- Fixed friction plate of a servo motor's holding brake: springs clamp a disc against its rear face.
- Disc: rubs on a band of 41 to 51 mm diameter. Its 37 mm boss stands 3.5 mm forward of that face and turns with the shaft.
- Held by three M3 screws on 6 mm spacers at radius 29 from the axis, 120° apart.
- Load: 240 N along the axis, spread round the band, and up to 1.9 N m.
- The brake opens by only 0.12 mm, so bending must stay well below that.
- It sits in a bore of 74 mm.
- Dry friction, up to 120 °C, 30,000 a year.

A flat ring with three holes is a plain stamping, here from 3 mm DC01 strip. The friction face is ground, which leaves 2.9 mm, and the plate is phosphated and left dry.

Stiffness settles the thickness. Between two screws the ring spans 50 mm, is 14 mm wide and carries a third of the load, 80 N. Taken as a simple beam it bends 5 x 80 x 50³ / (384 x 200,000 x 28.5) = 0.023 mm, about a fifth of the brake's stroke.

The 40 mm bore lies just inside the friction band, so the whole band is backed, and it clears the turning boss by 1.5 mm. The outside is 68 mm. That leaves 3.3 mm of metal outside the 3.4 mm screw holes and 3 mm to the bore round the plate.

The model, in build123d:

```python
"""Counter plate."""

import math
from build123d import *

CLEAR = {2.5: 2.9, 3: 3.4, 4: 4.5}
PLATE_T = 2.9
BRAKE_SCREW_R = 29
BRAKE_SCREW_ANGLE = 30
PLATE_D, PLATE_BORE = 68, 40


def polar(r, angle):
    return r * math.cos(math.radians(angle)), r * math.sin(math.radians(angle))


def ring_of(r, count, first):
    return [polar(r, first + k * 360 / count) for k in range(count)]


BRAKE_SCREWS = ring_of(BRAKE_SCREW_R, 3, BRAKE_SCREW_ANGLE)


def annulus(outside, bore):
    with BuildSketch() as face:
        Circle(outside / 2)
        Circle(bore / 2, mode=Mode.SUBTRACT)
    return face.sketch


with BuildPart() as plate:
    extrude(annulus(PLATE_D, PLATE_BORE), PLATE_T)
    with Locations(*BRAKE_SCREWS):
        Hole(CLEAR[3] / 2)

result = plate.part
```
